- Connects a wash tank's drain pipe to a shut-off valve; each machine has two drains.
- Pipe: 108 mm outside, 3 mm wall, 304 stainless. It ends square, 20 mm behind the valve's sealing plane.
- Valve: DN100 PN16 butterfly type, 52 mm long, clamped against the flange. Its rubber liner seals between 103 and 136 mm diameter. Four lugs take M16 bolts on a 180 mm circle, 22.5° either side of top and bottom dead centre.
- When open, the valve's 103 mm disc swings into the flange.
- The mating standard is EN 1092-1, PN16 DN100.
- The drain's axis is 125 mm above the floor.
- Load: under 0.04 bar of water, plus bolt tension and the pull on the valve's lever.
- Droppings, grit and dilute peracetic acid pass through.
- 80 flanges a year, without dedicated tooling.

Water pressure here is negligible; the flange is this large because a DN100 PN16 valve must bolt to it. It follows that pattern: 220 mm rim, eight 18 mm holes on a 180 mm circle. It is 20 mm thick. The holes straddle the vertical, so four of them meet the valve's lugs. The rim stays 15 mm above the floor.

It is turned from 304 and then drilled. Turning gives a true sealing face, and 80 a year would not repay a forging die. 304 also welds to the pipe.

The raised face is 158 mm in diameter and 2 mm high. It backs the whole liner, which is 136 mm across, and keeps the bolted rim clear of the joint.

The bore is 102 mm, equal to the pipe's, so no step holds grit. It is also smaller than the liner's opening, which leaves no rubber edge unsupported. The open disc enters the bore with about 6 mm to spare at top and bottom.

CAD program (OpenSCAD, mm):

```openscad
// Drain flange.

$fn = 192;
eps = 0.01;

CLEAR_16 = 18;  // clearance hole for M16

DRAIN_D = 108;
DRAIN_WALL = 3;

// PN16 flange 100
RIM = 220;
CIRCLE = 180;
FACE = 158;
THICK = 20;
BORE = DRAIN_D - 2 * DRAIN_WALL;

RAISED_FACE = 2;
FLANGE_BOLTS = 8;

module ring() {
    difference() {
        union() {
            translate([0, 0, -THICK])
                cylinder(d = FACE, h = THICK);
            translate([0, 0, -THICK])
                cylinder(d = RIM, h = THICK - RAISED_FACE);
        }
        translate([0, 0, -THICK - eps])
            cylinder(d = BORE, h = THICK + 2 * eps);
        for (i = [0 : FLANGE_BOLTS - 1])
            rotate([0, 0, (i + 0.5) * 360 / FLANGE_BOLTS])
                translate([CIRCLE / 2, 0, -THICK - eps])
                    cylinder(d = CLEAR_16, h = THICK + 2 * eps);
    }
}

ring();
```
